This is the right wall of a wide drawer for clothes, which slides 310 mm on its lower edge. Depths run back from the drawer front's inner face, heights up from the nylon strip it slides on. A second strip lies at height 177, the chest's wall 1.25 mm outside the part, and the chest's back at depth 480. The front has seven dovetail sockets, 10 mm long, 14 mm wide at the far end, sloped 14 degrees and 6 mm deep from the part's outer face, centred at heights 17 to 167 in steps of 25. A 6 mm bottom has its underside at height 14 and enters the part by 5 mm; a 12 mm drawer back starts at depth 455 and enters by 5.5 mm. Fully open with 150 N of clothes inside, the strips push up with 182 N near the chest's front and down with 70 N at the rear end. Wood moisture varies by four points. Yearly need: 600.

Swelling is the risk, because a wall that grows into the upper strip jams the drawer. Quarter-sawn maple, 174.5 mm high, swells about 1.3 mm and has 2.5 mm of play; flat-sawn it would need 2.4 mm.

The part is 475 mm long, 8 mm past the drawer back. That keeps about 165 mm between the strips at full travel and leaves 5 mm behind when shut.

At 12 mm thick it has room for tails and grooves side by side. The tails take the outer 6 mm, and the 5.5 mm deep groove for the bottom passes inside them, hidden by the lowest tail. The tails are 0.2 mm smaller than their sockets. Routed lying flat, they keep a 2 mm radius at the root. A 12.2 mm housing, also 5.5 mm deep, takes the back and bears on it when the drawer hits its stop.

CAD program (OpenSCAD, mm):

```openscad
/*
Deep side right.

x = 0 is the middle of the drawer; z = 0 is the underside of the strip it slides on, 2 mm below the brief's zero for heights.
*/

$fn = 96;

CASE_W = 1014;
DEEP = 200;
FIT = 0.2;              // room for glue in housings and grooves
BOARD = 19;
STRIP_T = 2;
INNER = CASE_W / 2 - BOARD;
BOX_T = 12;             // thickness
BOX_L = 475;            // length to the rear end
BOX_END = 467;          // depth to the outside of the back
PLAY = 2.5;
BOTTOM_T = 6;
BOTTOM_Z = 16;
GROOVE = 5.5;
// half-blind dovetails
TAIL_D = 14;
TAIL_L = 10;
TAIL_SLOPE = 14;
TAIL_PITCH = 25;
// tails are cut flat: rebated, and round at the root
TAIL_T = 6;
TAIL_R = 2;
BOX_X = INNER - PLAY / 2;

eps = 0.01;

function box_top(pitch) = pitch - BOARD - STRIP_T - PLAY;

// The lowest tail covers the groove for the bottom.
function tail_heights(pitch) =
    [BOTTOM_Z + BOTTOM_T / 2 : TAIL_PITCH : box_top(pitch) - TAIL_D / 2];

// Half section of a dovetail socket or, less the fit, of a tail: x across it, y = 0 at the shoulder.
function tail_half(fit = 0) =
    let (
        length = TAIL_L - fit,
        tip = (TAIL_D - fit) / 2,
        rise = length - TAIL_R * (1 + sin(TAIL_SLOPE)),
        neck = tip - rise * tan(TAIL_SLOPE),
        root = neck + TAIL_R * cos(TAIL_SLOPE),
        steps = ceil($fn * (90 + TAIL_SLOPE) / 360)
    )
    [
        [tip, -length],
        for (i = [0 : steps])
            let (a = 180 + TAIL_SLOPE - i * (90 + TAIL_SLOPE) / steps)
            [root + TAIL_R * cos(a), -TAIL_R + TAIL_R * sin(a)],
        [root, eps]     // runs into the side
    ];

// At the right corner of a drawer.
module tail(fit = 0) {
    half = tail_half(fit);
    translate([BOX_X, 0, 0])
        rotate([0, -90, 0])
            linear_extrude(TAIL_T)
                polygon(concat(
                    half,
                    [for (i = [len(half) - 1 : -1 : 0]) [-half[i][0], half[i][1]]]
                ));
}

module side(pitch) {
    translate([BOX_X - BOX_T, 0, STRIP_T])
        cube([BOX_T, BOX_L, box_top(pitch) - STRIP_T]);
    for (z = tail_heights(pitch))
        translate([0, 0, z])
            tail(FIT);
}

module bottom_groove() {
    translate([BOX_X - BOX_T - eps, -eps, BOTTOM_Z])
        cube([GROOVE + eps, BOX_L + 2 * eps, BOTTOM_T + FIT]);
}

module back_groove(pitch) {
    translate([BOX_X - BOX_T - eps, BOX_END - BOX_T / 2 - (BOX_T + FIT) / 2, 0])
        cube([GROOVE + eps, BOX_T + FIT, pitch]);
}

pitch = DEEP;

difference() {
    side(pitch);
    bottom_groove();
    back_groove(pitch);
}
```
